Where a servo motor's feedback cable meets its plug, nine thin cores lie bare and need covering, and the cable needs support against sharp bends. The plug's rear face is the datum. The plug is 22.2 x 13.8 mm in section, and its latch begins 9 mm ahead of that face and must stay free. The cable is round, 6.2 mm across, and its jacket ends 15 mm behind the face; from there the cores fan out to the full width of the plug. The cover has to stay on by itself and come off by hand for repairs, among oil mist and lint. One goes on each motor, 20,000 a year.

A soft sleeve that stretches over the plug needs no clip and peels back by hand, so I mould it in TPE. It must be an oil-resistant grade, such as a soft polyurethane: the common styrene grades swell in oil, and the cuff would slacken.

The cuff laps 8 mm on to the plug and stops 1 mm short of the latch. Its inside is about 20.9 x 12.9 mm, some 6% smaller than the plug, so it grips. Its wall is about 2 mm.

Behind the plug the boot narrows over 12.5 mm, which gives the cores room to gather. A slim neck then runs to 36 mm and covers the last 21 mm of jacket. The neck tapers from 8.5 to 8 mm outside and from 6.7 to 6.2 mm inside. Its wall of 0.9 mm bends with the cable and spreads the curve.

The inside only ever narrows from cuff to neck, so the moulding core draws out through the cuff in one piece.

The part in CadQuery (millimetres):

```python
"""Boot."""

import cadquery as cq

SQUEEZE = 0.2
FEEDBACK_D = 6.2
FEEDBACK_PLUG = (5, 3, 14, 23.7)
PLUG_PITCH = 4.2
PLUG_RIM = 0.6
BOOT_LAP, BOOT_BACK, BOOT_FUNNEL, BOOT_L, BOOT_WALL, BOOT_NECK = 8, 2, 11, 36, 1.5, (8, 8.5)
BOOT_STRETCH = 1.05  # the cuff's inside is moulded smaller than the plug by this factor, and by SQUEEZE, so that it grips


def plug_size(plug):
    return [n * PLUG_PITCH + 2 * PLUG_RIM for n in plug[:2]]


def boot_form(wall, tip, throat, stretch=1):
    """Neck, funnel and cuff of the boot, standing that far off the plug."""
    wide, high = (size / stretch + 2 * wall - SQUEEZE for size in plug_size(FEEDBACK_PLUG))
    sections = [
        cq.Sketch().rect(w, h).vertices().fillet(r).moved(cq.Location((0, 0, z)))
        for z, w, h, r in (
            (-BOOT_L, tip, tip, tip / 2 - 0.05),
            (-BOOT_FUNNEL - 1.5, throat, throat, throat / 2 - 0.05),
            (-BOOT_FUNNEL + 0.5, throat + 1.6, throat + 0.6, throat / 2),
            (-BOOT_BACK - 2.5, wide - 2.4, high - 1, wall + 2),
            (-BOOT_BACK - 0.5, wide - 0.6, high - 0.3, wall + 1.2),
            (0, wide, high, wall + 0.5),
            (BOOT_LAP, wide + SQUEEZE, high + SQUEEZE, wall + 0.5),
        )
    ]
    return cq.Workplane("XY").placeSketch(*sections).loft(ruled=True)


def boot_room():
    return boot_form(0, FEEDBACK_D, FEEDBACK_D + 0.5, BOOT_STRETCH)


result = boot_form(BOOT_WALL, *BOOT_NECK).cut(boot_room())
```
